- Bolts a swivel caster under a trolley and carries the upper ball row of its swivel.
- Datum: mounting face and swivel axis; depths are below the face.
- Trolley: flat pad 150 x 120 mm, four M10 screws on either 97 x 69 or 105 x 75. Nothing may stand above the face.
- Balls: 24 of 8 mm, centres on radius 32, 12.0 deep.
- Kingpin: 12 mm shank on the axis, head 20 across and 5.6 high, riveted from below.
- Lower cup: its flat, 20 across, is clamped against this part at 14 deep.
- The fork's crown turns beneath, no higher than 12.4 deep, at radius 24.
- A soft seal lip wipes this part near radius 41.5, about 8.5 deep.
- Load: 2,010 N upward, 56 mm off the axis; 231 N m in all on a door sill.
- Wet yards. 100,000 a year.

The part has to be a flat flange, a ball race and a deep seat for the pin at once. One 3 mm S355 sheet does all three: blanked, pressed into a dish, coined, pierced and zinc plated.

The dish's floor lies 11 mm deep, so its underside meets the cup at 14 and the pin's head stays 5.4 mm below the mounting face. Round the floor a raised ring forms the ball groove on its underside. The groove's radius is 4.1 mm for balls of 4.0, with flanks of 20 and 30 degrees, so it also centres the fork. Coining hardens it somewhat.

The flange is 130 x 105 mm with R15 corners. Each opening is a 12 mm hole crossed by a slot 10.5 wide and 15.5 long, turned 37 degrees. The slot's end centres fall on 97 x 69 and 105 x 75, so one plate fits both drillings. The openings stay about 8 mm clear of the dish's bend, so they are pierced in flat sheet.

The part in FreeCAD (millimetres):

```python
"""Top plate. The ring in its dish is the back of the upper ball groove."""

import FreeCAD as App
import Part
from FreeCAD import Vector
from math import atan2, copysign, cos, radians, sin, tan

SHEET = 3
PLATE_L, PLATE_W, PLATE_CORNER = 130, 105, 15
HOLE_X, HOLE_Y, HOLE_D = 101, 72, 12
SLOT_L, SLOT_W, SLOT_ANGLE = 15.5, 10.5, 37
DISH_R, DISH_EDGE = 42.5, 5
VALLEY_Z, VALLEY_BEND = -8, 2.5
TERRACE_Z, TERRACE_SLOPE = -5, 20
FLOOR_Z, FLOOR_BEND = -11, 8
UPPER_BALL = 8
UPPER_R = 32
TRACK_SLOPE = 30
TRACK_EASE = 0.1
PIN_HOLE = 12.2
UPPER_BEND = UPPER_BALL / 2 + TRACK_EASE


def groove(r, z, bend, inner, outer):
    """The corner of a ring groove with its crest (bend < 0: its trough) at r, z, and flanks of the slopes inner and outer."""
    half, lean = radians(outer + inner) / 2, radians(outer - inner) / 2
    return r + abs(bend) * sin(lean) / cos(half), z - bend + bend * cos(lean) / cos(half), abs(bend)


def flank(corner, slope, z, *bend):
    """Where the flank from a corner reaches z; its slope is positive if it rises outward."""
    return corner[0] + (z - corner[1]) / tan(radians(slope)), z, *bend


PLATE_TRACK = groove(UPPER_R, TERRACE_Z, UPPER_BEND + SHEET, TERRACE_SLOPE, TRACK_SLOPE)
PLATE_LINE = [(0, FLOOR_Z), flank(PLATE_TRACK, TERRACE_SLOPE, FLOOR_Z, FLOOR_BEND), PLATE_TRACK,
              flank(PLATE_TRACK, -TRACK_SLOPE, VALLEY_Z, VALLEY_BEND), (DISH_R, 0, DISH_EDGE), (PLATE_L, 0)]


def rounded(corners, depth=0):
    """The arcs (start, middle, end) that round a line through the corners, each by its own radius, at a depth under the line."""
    arcs = []
    for before, (r, z, bend), after in zip(corners, corners[1:-1], corners[2:]):
        a = atan2(z - before[1], r - before[0])
        b = atan2(after[1] - z, after[0] - r)
        middle = (a + b) / 2
        bend = copysign(bend, b - a)  # positive if the line turns upward
        reach = bend / cos((b - a) / 2)
        center_r, center_z = r - reach * sin(middle), z + reach * cos(middle)
        arcs.append([Vector(center_r + (bend + depth) * sin(t), 0, center_z - (bend + depth) * cos(t))
                     for t in (a, middle, b)])
    return arcs


def pressing(corners, thickness):
    """A round piece of sheet. The metal lies under its line."""
    (r0, z0), (r1, z1) = corners[0], corners[-1]
    stops = [[Vector(r0, 0, z0)], *rounded(corners), [Vector(r1, 0, z1)], [Vector(r1, 0, z1 - thickness)]]
    stops += [arc[::-1] for arc in reversed(rounded(corners, thickness))]
    stops.append([Vector(r0, 0, z0 - thickness)])
    edges = []
    for before, stop in zip(stops[-1:] + stops, stops):
        edges.append(Part.LineSegment(before[-1], stop[0]).toShape())
        if len(stop) == 3:
            edges.append(Part.Arc(*stop).toShape())
    return Part.Face(Part.Wire(edges)).revolve(Vector(0, 0, 0), Vector(0, 0, 1), 360)


def slot(length, width, height):
    """A bar with round ends along X, centred on the Z axis."""
    end, side = (length - width) / 2, width / 2
    a, b = Vector(-end, -side, 0), Vector(end, -side, 0)
    c, d = Vector(end, side, 0), Vector(-end, side, 0)
    outline = Part.Wire([
        Part.LineSegment(a, b).toShape(),
        Part.Arc(b, Vector(length / 2, 0, 0), c).toShape(),
        Part.LineSegment(c, d).toShape(),
        Part.Arc(d, Vector(-length / 2, 0, 0), a).toShape(),
    ])
    return Part.Face(outline).extrude(Vector(0, 0, height))


x, y = HOLE_X / 2, HOLE_Y / 2
bottom = 2 * (FLOOR_Z - SHEET)
height = -2 * bottom

plate = Part.makeBox(PLATE_L, PLATE_W, height, Vector(-PLATE_L / 2, -PLATE_W / 2, bottom))
upright = [e for e in plate.Edges if abs(e.tangentAt(e.FirstParameter).z) > 0.9]
plate = plate.makeFillet(PLATE_CORNER, upright)
plate = plate.common(pressing(PLATE_LINE, SHEET))

# mounting holes
for px, py, angle in [(x, y, SLOT_ANGLE), (-x, -y, SLOT_ANGLE), (-x, y, -SLOT_ANGLE), (x, -y, -SLOT_ANGLE)]:
    place = Vector(px, py, bottom)
    plate = plate.cut(Part.makeCylinder(HOLE_D / 2, height, place))
    bar = slot(SLOT_L, SLOT_W, height).rotated(Vector(0, 0, 0), Vector(0, 0, 1), angle)
    plate = plate.cut(bar.translated(place))

# pin hole
plate = plate.cut(Part.makeCylinder(PIN_HOLE / 2, height, Vector(0, 0, bottom)))

result = plate.removeSplitter()
Part.show(result)
```
